- Fixed axle for two idler gears in a robot's wrist; it also locates the gear cover. Datum: the floor of the gear case, heights measured outward.
- Case: reamed hole 10 mm across and 10 deep below the floor.
- Bearings: two of 10 × 30 × 9, at 1–10 mm and 13–22 mm. Loose 3 mm spacers follow each. The inner rings are 16.4 mm outside.
- Cover: its inner face lies at 25 mm and has a 10 mm hole 10 deep. It must lift off by hand.
- Peak side loads: 1,330 N at 5.5 mm and 1,870 N at 17.5 mm, possibly in the same direction.
- Grease, 0 to 45 °C.
- One per wrist, 600 wrists a year.

Held only in the case, the pin would see 1,330 × 5.5 + 1,870 × 17.5 = 40,000 N mm, or 410 MPa in a 10 mm section, and the gears would tilt. So it runs on into the cover. Supported at both ends over 25 mm, without play, it would see 11,500 N mm and 120 MPa. As drawn, its end has 0.04 mm of play in the cover. With all of that on one side, the pin bends until it touches, the cover takes only 350 N, and the foot sees 40,000 − 350 × 25 = 31,000 N mm, or 320 MPa. Quenched and tempered 42CrMo4 bears that, but the gears still tilt. So the end must be turned to 9.99 mm, not 9.96, before the pin is made: with 0.01 mm of play the cover takes 940 N, the foot sees 16,500 N mm and 170 MPa, and the cover still slides on.

It is turned from bar in one chucking and parted off, with three fits on nearly one diameter. The foot is 10.04 mm over 9 mm and presses into the case. The middle is a close bearing seat, 10.009 mm. The outer 8 mm are drawn at 9.96 mm and must become 9.99 mm, so the cover slides on and is still located; 6 mm of them enter its hole.

A collar 15 mm across and 1 mm thick stops the pin at the floor. It also lifts the first bearing clear, and touches only the inner ring.

CAD program (CadQuery, mm):

```python
"""Idler pin. z points outward, and the floor of the gear case is at z = 60."""

import cadquery as cq

LEAD_IN = 0.5
TIGHT = 0.04
SLIP = 0.04
SEAT = 0.009

CASE_FLOOR = 60
CASE_RIM = 85
TRAIN_Y = (61, 73)  # where the two bearings start

START, END = 51, 91
COLLAR_LEAD_IN = (TRAIN_Y[0] - CASE_FLOOR) / 4

# radii from the case outward
r_case = (10 + TIGHT) / 2
r_collar = 15 / 2
r_seat = (10 + SEAT) / 2
r_slip = (10 - SLIP) / 2

result = (
    cq.Workplane("XZ")
    .polyline([
        (0, START),
        (r_case - LEAD_IN, START),
        (r_case, START + LEAD_IN),
        (r_case, CASE_FLOOR),
        (r_collar - COLLAR_LEAD_IN, CASE_FLOOR),
        (r_collar, CASE_FLOOR + COLLAR_LEAD_IN),
        (r_collar, TRAIN_Y[0] - COLLAR_LEAD_IN),
        (r_collar - COLLAR_LEAD_IN, TRAIN_Y[0]),
        (r_seat, TRAIN_Y[0]),
        (r_seat, CASE_RIM - 2 - LEAD_IN),
        (r_slip, CASE_RIM - 2),
        (r_slip, END - LEAD_IN),
        (r_slip - LEAD_IN, END),
        (0, END),
    ])
    .close()
    .revolve(360, (0, 0, 0), (0, 1, 0))
)
```
